- Encloses three spring terminals in a column on the left of a busbar base, 500 V, 63 A.
- Datum: x from the base's middle, z from its underside, d forward from its back.
- Clamping edges at (d, z) = (63.8, 98.3), (72.3, 60.3), (73.3, 22.3); cables centred at x -54.2, rising 20° outward.
- A lid closes the right side, its inner face at x -46.6. Its tongues, 1 thick, reach 4 further in; five 2.9 x 9.5 thread-forming screws hold it.
- Copper links, 2 thick, lie against the left wall's inner face at x -61.5.
- Each spring, 14 wide, has a loop of 11.2 inside diameter, centred 29 back along the cable from its edge and 1 below, square to the cable. It opens when a 5.5 mm screwdriver from the front lifts its knee from below.
- Cables: 4 to 25 mm², bare gauge 8.2, insulation up to 12.
- Phases need 5.5 clearance and 8 creepage.
- Load: 100 N sideways on the front.
- Room: 100 deep, 125 high. A 35 mm mounting rail passes behind at z 31.3 to 66.3, its front at d 4.6.
- 50,000 per year.

Three live chambers one above another need an insulating, flame-resistant shell: PA6-GF30 V0, moulded open toward the lid. Partitions 1.1 mm thick reach from the outer wall to the lid and keep the phases apart.

The cable and tool openings all run at 20°, so one slanted slide forms them together. Each cable entry is 13.2 mm square and funnels down to 8.4 mm. Its floor ends 0.2 mm above the copper, so a thin conductor does not stub on the shelf.

Below it, a 6.8 x 8 mm opening takes the screwdriver, and a sloping ramp leads the tip under the spring's knee.

A hollow 10 mm post stands in each spring's loop, with 1.2 mm of play and a tapered tip for assembly. The skin is 1.5 mm and the front wall 3 mm. Five cored bosses take the lid's screws, which pass on the sideways load.

The model, in CadQuery:

```python
"""Infeed housing."""

import math

import cadquery as cq

DRAFT = 0.5
WALL = 1.8
RIB = 1.4
PLAY = 0.2
HALF = 44.8
TOP = 113.3
SLOPE_D = 2.9
CORNER_R = 1
COLUMN_X, SKIN, COLUMN_WALL, FRONT_WALL, RIM = (-63, -HALF), 1.5, 1.8, 3, 0.9
INNER_X = (COLUMN_X[0] + SKIN, COLUMN_X[1] - WALL)
COLUMN_ARC = [(83.4, 0), (84, 21), (72, TOP)]
COLUMN_BACK = [(SLOPE_D, TOP), (1.7, 105), (1.7, 75), (5.7, 75), (5.7, 23), (33, 23), (33, 0)]
BEADS, BEAD_R = [(83.4, 39.7), (79.4, 77.7)], 0.6
PARTITION, PARTITIONS = 1.1, [[(37, 78.4), (34.1, 79.2), (29.9, 82.5), (28.5, 86.9), (27.8, 92.4), (24.6, 95), (0, 95)],
                              [(45.5, 40.4), (42.6, 41.2), (38.4, 44.7), (18.3, 77.7), (18.3, 82), (0, 82)]]
TONGUE, TONGUE_X = 1, INNER_X[1] - 4  # tongues give the lid's seam 8 of creepage and carry the tool ramps' free edges
TONGUES = [[(35.5, 20), (35.5, 2.5), (77.5, 2.5)], [(52, 109), (52, 110.8), (64.8, 110.8)],
           [(46, 76.6), (70, 76.6)], [(54.5, 38.6), (78.5, 38.6)]]
KEY_SCREWS = [(24, 36), (12.3, 60.2)]
TILT, CLAMPS = 20, [(63.8, 98.3), (72.3, 60.3), (73.3, 22.3)]
TERMINALS = [cq.Location((0, -d, z), (1, 0, 0), -TILT) for d, z in CLAMPS]
CABLE_X, ENTRY_UP, THROAT_UP = -54.2, 2.6, 4.4
ENTRY, ENTRY_R, THROAT, FUNNEL, OUTSIDE = 13.2, 2.5, 8.4, (2.4, 3, 8), 18
TOOL_W, TOOL_UP, TOOL_END = 6.8, (-18.3, -10.3), 0.5
TOOL_RAMP = [(19, -11.9), (7, -16.3), (7, -17.2), (-4, -19.1), (-28, -18.4), (-28, -21.1), (7.5, -21.1), (19, -16.9)]
DIMPLE, DIMPLE_AT = 3, (7.4, -5)
FUNNEL_WALL = [(2.7, -2), (6, -7.6), (23, -7.6), (23, 10.7), (7, 10.7), (2.7, 10)]
POCKET_ROOF = ((-17, -7), (11.9, 13.7))
LID_SCREW = (-17.1, 15.1)
LID_SCREWS = [at * cq.Location((0, -LID_SCREW[0], LID_SCREW[1])) for at in TERMINALS] + [
    cq.Location((0, -d, z)) for d, z in KEY_SCREWS]
PIVOT = (-29, -1)
POST, POST_LEAD, POST_LEAD_X, LEAD_IN = 10, 9.7, (-48.5, -47), 15
PILOT = 2.4
SCREW_BOSS = 6.2
LID_BOSS_X = -49.5


def about(middle, width):
    return middle - width / 2, middle + width / 2


def rect(depths, zs):
    return [(depths[0], zs[0]), (depths[1], zs[0]), (depths[1], zs[1]), (depths[0], zs[1])]


def front(depth, up=0):
    """A workplane across the cable's axis."""
    return cq.Workplane("XZ", origin=(CABLE_X, -depth, up))


def side(x):
    return cq.Workplane(cq.Plane((x, 0, 0), (0, -1, 0), (-1, 0, 0)))


def inset(points, by):
    """Moves the sides of a counterclockwise polygon inwards and keeps its corners sharp."""
    corners = [cq.Vector(*p) for p in points]
    result = []
    for i, corner in enumerate(corners):
        before = (corner - corners[i - 1]).normalized()
        after = (corners[(i + 1) % len(corners)] - corner).normalized()
        inwards = cq.Vector(0, 0, 1).cross(before + after)
        corner = corner + inwards * (by / (1 + before.dot(after)))
        result.append((corner.x, corner.y))
    return result


def profile(points, xs, angle=DRAFT):
    """A side profile, drafted from the first x to the second."""
    by = abs(xs[1] - xs[0]) * math.tan(math.radians(angle))
    near = [cq.Vector(xs[0], -d, z) for d, z in points]
    far = [cq.Vector(xs[1], -d, z) for d, z in inset(points, by)]
    walls = [[near[i - 1], near[i], far[i], far[i - 1]] for i in range(len(points))]
    faces = [cq.Face.makeFromWires(cq.Wire.makePolygon(corners, close=True)) for corners in (near, far, *walls)]
    return cq.Workplane(obj=cq.Solid.makeSolid(cq.Shell.makeShell(faces)))


def pin(at, diameter, xs, angle=DRAFT):
    """A circle in side view, drafted from the first x to the second."""
    return side(xs[0]).moveTo(*at).circle(diameter / 2).extrude(xs[0] - xs[1], taper=angle)


def placed(tool, places):
    """A copy of the tool at each place."""
    return cq.Workplane().newObject([tool.val().moved(place) for place in places])


arc = [cq.Vector(*p) for p in COLUMN_ARC]
centre = cq.Edge.makeThreePointArc(*arc).arcCenter()


def column_outline(x, within=0):
    radius = (arc[0] - centre).Length - within
    start, middle, end = [
        (centre.x + math.sqrt(radius**2 - (z - centre.y) ** 2), z)
        for z in (within, COLUMN_ARC[1][1], TOP - within)
    ]
    back = inset([COLUMN_ARC[0], COLUMN_ARC[2], *COLUMN_BACK], within)[2:]
    wire = (
        side(x)
        .moveTo(*start)
        .threePointArc(middle, end)
        .polyline(back, includeCurrent=True)
        .close()
        .val()
    )
    corners = [v for v in wire.Vertices() if abs(v.Center().z - COLUMN_BACK[1][1]) > 1]
    return side(x).add(wire.fillet2D(0.5, corners)).toPending()


def column_openings():
    """Cable funnels, each with a blind notch in its rim, and tool openings, all along the cables."""
    entry = cq.Sketch().rect(ENTRY, ENTRY).vertices().fillet(ENTRY_R)
    throat = cq.Sketch().rect(THROAT, THROAT).vertices().fillet(CORNER_R)
    to_throat = cq.Location((0, THROAT_UP - ENTRY_UP, FUNNEL[1] - FUNNEL[2]))
    r = DIMPLE / 2
    return [
        front(FUNNEL[2], ENTRY_UP).placeSketch(entry).extrude(OUTSIDE - FUNNEL[2], taper=-DRAFT),
        front(FUNNEL[2], ENTRY_UP).placeSketch(entry, throat.moved(to_throat)).loft(ruled=True),
        front(FUNNEL[1], THROAT_UP).placeSketch(throat).extrude(FUNNEL[0] - FUNNEL[1], taper=DRAFT),
        front(OUTSIDE, DIMPLE_AT[1])
        .moveTo(-r, DIMPLE)
        .lineTo(-r, 0)
        .threePointArc((0, -r), (r, 0))
        .lineTo(r, DIMPLE)
        .close()
        .extrude(DIMPLE_AT[0] - OUTSIDE, taper=DRAFT),
        front(OUTSIDE, sum(TOOL_UP) / 2)
        .rect(TOOL_W, TOOL_UP[1] - TOOL_UP[0])
        .extrude(TOOL_END - OUTSIDE, taper=DRAFT),
    ]


width = COLUMN_X[1] - COLUMN_X[0]
housing = column_outline(COLUMN_X[1]).extrude(width, taper=DRAFT)
housing = housing.union(side(COLUMN_X[1]).pushPoints(BEADS).circle(BEAD_R).extrude(width, taper=DRAFT))
housing = housing.cut(column_outline(COLUMN_X[1], RIM).extrude(WALL, taper=DRAFT))

# A chamber for each phase; the walls between them thicken towards the skin
width, inwards = INNER_X[1] - INNER_X[0], (INNER_X[1], INNER_X[0])
chambers = column_outline(INNER_X[1], COLUMN_WALL).extrude(width, taper=DRAFT)
inner_arc = [(p + (centre - p).normalized() * FRONT_WALL).toTuple()[:2] for p in arc]
chambers = chambers.cut(
    side(INNER_X[1])
    .moveTo(*COLUMN_ARC[0])
    .threePointArc(*COLUMN_ARC[1:])
    .lineTo(*inner_arc[2])
    .threePointArc(inner_arc[1], inner_arc[0])
    .close()
    .extrude(width, taper=-DRAFT)
)
for points in PARTITIONS:
    chambers = chambers.cut(
        side(INNER_X[1]).polyline(points).offset2D(PARTITION / 2).extrude(width, taper=-DRAFT)
    )
chambers = chambers.cut(placed(profile(TOOL_RAMP, inwards, -DRAFT), [cq.Location((0, -d, z)) for d, z in CLAMPS]))
chambers = chambers.cut(placed(profile(FUNNEL_WALL, inwards, -DRAFT), TERMINALS))
housing = housing.cut(chambers)
for opening in column_openings():
    housing = housing.cut(placed(opening, TERMINALS))
(back, _), _, (end, _) = TONGUES[0]
housing = housing.cut(
    profile(rect((back, end + TONGUE), (COLUMN_WALL, 4 * COLUMN_WALL)), (INNER_X[1], TONGUE_X - PLAY))
)

# A post in each spring's loop, the roof over its link, and ribbed screw bosses
housing = (
    housing
    .union(placed(pin(PIVOT, POST, (INNER_X[0], POST_LEAD_X[0])), TERMINALS))
    .union(placed(pin(PIVOT, POST_LEAD, POST_LEAD_X, LEAD_IN), TERMINALS))
    .cut(placed(pin(PIVOT, POST - 2 * RIB, (POST_LEAD_X[1], INNER_X[0])), TERMINALS))
    .union(placed(profile(rect(*POCKET_ROOF), (INNER_X[0], LID_BOSS_X)), TERMINALS))
)
(back, bottom), ribs = COLUMN_BACK[4], (INNER_X[0], LID_BOSS_X - 1)
for depth, z in KEY_SCREWS:
    housing = housing.union(profile(rect((back + 1, depth), about(z, RIB)), ribs))
housing = housing.union(profile(rect(about(KEY_SCREWS[0][0], RIB), (bottom + 1, KEY_SCREWS[0][1])), ribs))
housing = housing.union(placed(pin((0, 0), SCREW_BOSS, (INNER_X[0], LID_BOSS_X)), LID_SCREWS))
housing = housing.cut(placed(pin((0, 0), PILOT, (LID_BOSS_X, INNER_X[0] + 1)), LID_SCREWS))

result = housing
```
